A wire guide swings beside the nozzle of a laser welding head. This part hangs its pivot below the head.

From the lower edge of the head's rear face:
- Two M4 threads in the face, 14 and 30 mm above the edge, one over the other.
- The pivot lies 37 mm below the edge and 5 mm behind the face. Its axis runs sideways, parallel to the face. An M5 screw holds a 4 mm steel arm there, whose near side is 5 mm to one side of the threads' line.
- The nozzle's flange, below the head, comes within 3 mm of the plane of the rear face.
- The wire can push on the pivot with up to 150 N.
- Spatter and warmth; every gram counts against the payload.
- 200 a year.

Threads and pivot lie in one upright line, so a straight bar joins them. It stays wholly behind the head's rear face, and so clear of the nozzle's flange.

The bar is 10 × 10 mm and 82 mm long, milled from aluminium 6061-T6. The square section follows from the pivot: 5 mm behind the face is its middle, and 5 mm beside the threads' line is its flank, where the arm lies flat. The M5 thread runs right through it, with 10 mm of grip and 2.5 mm of metal on both sides.

Two 4.5 mm holes take the M4 screws. The lower one is the weakest place. 150 N at 51 mm makes 7.7 N m there, and the 5.5 mm of width that remain see about 83 MPa, a third of what the alloy bears before it yields.

The model, in FreeCAD:

```python
"""Guide strap. x runs sideways, y up and z toward the head, whose rear face is at z = 10 with its lower edge at y = -350; the threads' line is at x = 41."""

import FreeCAD as App
import Part
from FreeCAD import Vector

X, Z = Vector(1, 0, 0), Vector(0, 0, 1)
NOZZLE_Z = -350
GUIDE_Y = 36
GUIDE_STRAP_W = 10
GUIDE_PIVOT_Z = -387

GUIDE_SCREWS = [Vector(GUIDE_Y + GUIDE_STRAP_W / 2, NOZZLE_Z + z, 0) for z in (14, 30)]

bottom, top = GUIDE_PIVOT_Z - 8, GUIDE_SCREWS[1].y + 7
plate = Part.makeBox(GUIDE_STRAP_W, top - bottom, GUIDE_STRAP_W, Vector(GUIDE_Y, bottom, 0))
corners = [e for e in plate.Edges if abs(e.CenterOfMass.z - GUIDE_STRAP_W / 2) < 1e-6]
plate = plate.makeFillet(2, corners)

screws = [Part.makeCylinder(4.5 / 2, GUIDE_STRAP_W, p, Z) for p in GUIDE_SCREWS]
pivot = Part.makeCylinder(5 / 2, GUIDE_STRAP_W, Vector(GUIDE_Y, GUIDE_PIVOT_Z, GUIDE_STRAP_W / 2), X)

result = plate.cut([*screws, pivot])
Part.show(result)
```
